A handle on the tank wall turns a switch shaft. Behind it a 4 mm index plate, 180 × 175 mm, holds the handle in position. Design the posts that carry the plate.

Datum: the wall's outer face, on the shaft's axis. Four posts are welded to the wall on a rectangle 156 × 151 mm. The plate's back face must stand 36 mm out, because a seal bush round the shaft ends at 34 mm. M6 × 16 screws come through the plate from the front, and it must come off for work on the seal.

A hard pull on the handle puts 35 N·m into the plate, through a stop that takes a sideways push of 1.0 kN. Outdoors, painted with the tank; 600 posts a year.

The push is shared by four posts, 250 N each. Its turning moment adds 35/(4 × 0.109) = 80 N, as each post stands 109 mm from the shaft. At the weld, 36 mm back, 330 N puts 30 MPa into a 16 mm round, so strength isn't the limit. The diameter gives 5 mm of wall round an M6 thread and enough edge for a sound weld, and it stays within the plate's corners.

Mild steel bar welds straight to the wall. Each post is faced, drilled, tapped and parted off in one clamping, which keeps the 36 mm length even across all four, so the plate lies flat.

The thread is 16 mm deep. The screw reaches 12 mm into it after the plate, two diameters, and never bottoms.

The model, in build123d:

```python
"""Index post. Its origin is the middle of its own foot, on the wall's outer face, not on the shaft's axis; z runs outward."""

from build123d import *

INDEX_OUT = 36
INDEX_POST_D = 16
CUT = Mode.SUBTRACT
Z = (0, 0, 1)


def boss(across, start, end, at=(0, 0, 0), axis=Z, mode=Mode.ADD, sides=0):
    """A cylinder, or a prism of that size across flats, along an axis through a point."""
    with BuildSketch(Plane(Vector(at) + Vector(axis) * start, z_dir=axis)) as sketch:
        RegularPolygon(across / 2, sides, major_radius=False) if sides else Circle(across / 2)
    extrude(sketch.sketch, end - start, mode=mode)


thread = 6
across = INDEX_POST_D
high = INDEX_OUT
deep = 16

with BuildPart() as piece:
    boss(across, 0, high)
    boss(thread, high - deep, high, mode=CUT)

result = piece.part
```
